Three electronics boxes stand round the middle of a machine's base, with plugs and cables between them. This part covers the middle. Datum: the machine's axis and the floor; r runs out toward the middle of each box, x across.

- Brackets beside each box carry the part at 211 mm. M5 screws from above go into them at x = ±139, r = 102 and 186, the same for all three boxes, 120° apart.
- The brackets' outer faces are at x = ±152, and they end at r = 194. Each is held to its box by one M4 screw, and the boxes stand on rubber mounts, so the brackets give a little.
- The boxes' rear walls, with the plugs, are at r = 150. Their lids, 288 mm wide, are at 180 mm. The gap over the lids must be closed to fingers and dropped tools as far as r = 300, without touching the lids.
- Each box has a fan of 28 m³/h in its rear wall, so air must pass.
- It carries no load, and comes off for service. Indoors; 120 a year.

One piece with three arms covers the middle without seams and comes off with twelve screws. At 120 a year it has to be cut and folded: 2 mm DC01, laser-cut, nine bends, then powder coat.

Each arm is 304 mm wide, flush with the brackets' outer faces, and runs flat to r = 312. There its end slopes down at 55° for 32 mm, which closes the gap over the lid and stiffens the edge. Along both sides, from r = 196, a skirt goes down to 182 mm. It starts 2 mm past the brackets and stops 2 mm above the lid.

Air passes in two places. Each of the six skirts has nine slanted slots, 18 x 4.5 mm, too narrow for a finger. The ninth, nearest the slope, stays 5 mm inside the skirt's slanting end. A tenth at the same pitch would reach 4.7 mm past that edge and leave a pointed tongue there. In the middle, one 24 mm hole is ringed by holes of 15, 9 and 5 mm, over the cables rather than over a box. The screw holes are 5.5 mm, which leaves an M5 screw only 0.25 mm each way. With twelve nuts on six separate brackets, all the screws are started before any is tightened, while the brackets and the rubber mounts can still give.

The part in FreeCAD (millimetres):

```python
"""Centre cover. Its origin lies on the machine's axis, in the cover's underside, 211 above the floor; the front arm points to -Y."""

import math
import FreeCAD as App
import Part
from FreeCAD import Vector

SIDES = (0, 120, 240)
CLEAR = {3: 3.4, 4: 4.5, 5: 5.5, 6: 6.6, 8: 9, 10: 11}
T_TOP = 2
TOP_HALF = 152
TOP_BEND = 314
TOP_SLOPE = 55
TOP_SLOPE_LENGTH = 32
TOP_SKIRT_Y, TOP_SKIRT, TOP_SLOTS, TOP_SLOT_PITCH = 196, 27, 9, 12  # a tenth slot would break out through the skirt's slanting end
TOP_VENT = ((0, 1, 24), (28, 6, 15), (46, 12, 9), (61, 12, 5))  # circle radius, holes, diameter
TOP_SCREW_X, TOP_SCREW_Y = 139, (102, 186)
SIN, COS = math.sin(math.radians(30)), math.cos(math.radians(30))
Z = Vector(0, 0, 1)


def outline(*corners):
    """A polygon's face through corners (x, y) or (x, y, radius)."""
    points, ends, edges = [Vector(c[0], c[1], 0) for c in corners], [], []
    for i, (corner, p) in enumerate(zip(corners, points)):
        if len(corner) < 3 or not corner[2]:
            ends.append((p, None, p))
            continue
        u = (points[i - 1] - p).normalize()
        v = (points[(i + 1) % len(points)] - p).normalize()
        half, r = u.getAngle(v) / 2, corner[2]
        middle = p + (u + v).normalize() * (r / math.sin(half) - r)
        ends.append((p + u * (r / math.tan(half)), middle, p + v * (r / math.tan(half))))
    for i, (a, middle, b) in enumerate(ends):
        if middle is not None:
            edges.append(Part.Arc(a, middle, b).toShape())
        following = ends[(i + 1) % len(ends)][0]
        if (following - b).Length > 1e-6:
            edges.append(Part.LineSegment(b, following).toShape())
    return Part.Face(Part.Wire(edges))


def both_sides(*corners):
    """The corners, and back along their mirror image."""
    return [*corners, *((-c[0], *c[1:]) for c in reversed(corners))]


def fold(a, b, angle, t, flange):
    """Bends a flange, drawn flat beyond the panel's edge a-b (metal to its left), down at a radius of t. Gives the bend and the flange."""
    a, b = Vector(*a, 0), Vector(*b, 0)
    centre, along = a - Z * t, (b - a).normalize()
    section = Part.Face(Part.makePolygon([a, b, b + Z * t, a + Z * t, a]))
    return [section.revolve(centre, along, angle), flange.rotated(centre, along, angle)]


def holes(d, t, points):
    return [Part.makeCylinder(d / 2, t, Vector(x, y, 0)) for x, y in points]


def slot(length, width, t, x, y, angle):
    """A slot's cutter, centred on (x, y)."""
    a, r = (length - width) / 2, width / 2
    wire = Part.Wire([
        Part.LineSegment(Vector(-a, -r, 0), Vector(a, -r, 0)).toShape(),
        Part.Arc(Vector(a, -r, 0), Vector(a + r, 0, 0), Vector(a, r, 0)).toShape(),
        Part.LineSegment(Vector(a, r, 0), Vector(-a, r, 0)).toShape(),
        Part.Arc(Vector(-a, r, 0), Vector(-a - r, 0, 0), Vector(-a, -r, 0)).toShape(),
    ])
    cutter = Part.Face(wire).extrude(Z * t)
    cutter.Placement = App.Placement(Vector(x, y, 0), App.Rotation(Z, angle))
    return cutter


def polar(r, angle):
    return r * math.cos(math.radians(angle)), r * math.sin(math.radians(angle))


def round_the_machine(points):
    """Points of the front side, repeated on all three."""
    return [(x * c - y * s, x * s + y * c) for c, s in (polar(1, a) for a in SIDES) for x, y in points]


TOP_SCREWS = both_sides(*((TOP_SCREW_X, -y) for y in TOP_SCREW_Y))

t, flat = T_TOP, TOP_HALF - 2 * T_TOP
end, depth = TOP_BEND - t, TOP_SKIRT

# Flat panel
notch = (-TOP_HALF, -TOP_HALF * SIN / COS)
arm = both_sides((-TOP_HALF, t - TOP_SKIRT_Y), (t - flat, t - TOP_SKIRT_Y), (t - flat, -TOP_SKIRT_Y), (-flat, -TOP_SKIRT_Y), (-flat, -end))
cutters = holes(CLEAR[5], t, round_the_machine(TOP_SCREWS))
for r, count, d in TOP_VENT:
    cutters += holes(d, t, [polar(r, 360 / count * (k + 0.5 * (d < 6))) for k in range(count)])
cover = outline(*round_the_machine([notch, *arm])).extrude(Z * t).cut(cutters)

# Sloping flange at the arm's end
slope = outline(
    (-flat, -end - TOP_SLOPE_LENGTH, 3), (flat, -end - TOP_SLOPE_LENGTH, 3), (flat, -end), (-flat, -end)
).extrude(Z * t)
folded = fold((-flat, -end), (flat, -end), TOP_SLOPE, t, slope)

# Slotted skirts along the arm's sides
skirt = outline(
    (flat, t - end),
    (flat + depth, t - end - depth / math.tan(math.radians(TOP_SLOPE)), 3),
    (flat + depth, -TOP_SKIRT_Y, 3),
    (flat, -TOP_SKIRT_Y),
).extrude(Z * t)
skirt = skirt.cut([
    slot(18, 4.5, t, flat + depth / 2, -TOP_SKIRT_Y - 11 - k * TOP_SLOT_PITCH, 30) for k in range(TOP_SLOTS)
])
folded += fold((flat, t - end), (flat, -TOP_SKIRT_Y), 90, t, skirt)
folded += fold((-flat, -TOP_SKIRT_Y), (-flat, t - end), 90, t, skirt.mirror(Vector(0, 0, 0), Vector(1, 0, 0)))

cover = cover.multiFuse([s.rotated(Vector(0, 0, 0), Z, a) for a in SIDES for s in folded])

result = cover.removeSplitter()
Part.show(result)
```
